Three pairs of crank arms on one shaft open and close the poles of a 12 kV disconnector, each pair through an insulating link. Please design the arm; all six are alike, 1800 a year.

The arm is fixed for good to a ground steel shaft of 34.9 mm. At 143 mm from the shaft's centre an M8 bolt ties the pair together, 17.5 mm apart inside, and clamps the link's journal between them. The bolt must not shift in its holes, or the pole's setting is lost.

The shaft turns 89 degrees with 115 N m at most. If one pole jams, its pair takes all of that. The link runs close beside one arm, which then carries about two thirds, 75 N m.

A frame rail stands 32 mm from the shaft's centre. The arms are earthed and the link's far end is live, so the less of the link they cover, the longer its creepage path. Indoor, worked a few times a month.

Each arm is a flat lever loaded in its own plane, so plate cut by laser is enough. I use 5 mm S235, which welds readily to the shaft.

The outline tapers from a 25 mm radius at the shaft to 11 mm at the bolt. Bending falls toward the bolt, and the taper keeps the stress nearly even over the inner half. With 75 N m at the shaft, 62 N m is left 25 mm out, where the arm is 45 mm deep: 62,000 / 1710 mm³ = 36 MPa.

The hub leaves 7.4 mm of metal round the 35.2 mm bore for the weld, and clears the frame rail by 7 mm. The bore is 0.3 mm over the shaft, so the arm slides along to its place.

The small end leaves 6.9 mm round the bolt hole and covers little of the link. That hole is 8.2 mm, drilled and reamed through both arms of a pair after welding, so that they line up and the bolt has little play.

CAD program (build123d, mm):

```python
"""Crank arm."""

import math
from build123d import *

shaft_d = 35
crank_radius, crank_thick, crank_hub, crank_tip, crank_thread = 143, 5, 25, 11, 8  # opens the blades to 92 degrees, past their balance
easy = 0.1
free = 0.2
weld_gap = 0.3


def polar(radius, angle, about=(0, 0)):
    return about[0] + radius * math.cos(math.radians(angle)), about[1] + radius * math.sin(math.radians(angle))


def tapered_arm(root, tip, length):
    """Two circles on the x axis and their tangents."""
    touch = math.degrees(math.acos((root - tip) / length))
    with BuildSketch(mode=Mode.PRIVATE) as arm:
        with BuildLine():
            hub = ThreePointArc(polar(root, touch), (-root, 0), polar(root, -touch))
            end = ThreePointArc(polar(tip, -touch, (length, 0)), (length + tip, 0), polar(tip, touch, (length, 0)))
            Line(hub @ 1, end @ 0)
            Line(end @ 1, hub @ 0)
        make_face()
    return arm.sketch


with BuildPart() as arm:
    extrude(tapered_arm(crank_hub, crank_tip, crank_radius), crank_thick)
    Hole((shaft_d - easy + weld_gap) / 2)
    with Locations((crank_radius, 0)):
        Hole((crank_thread + free) / 2)

result = arm.part
```
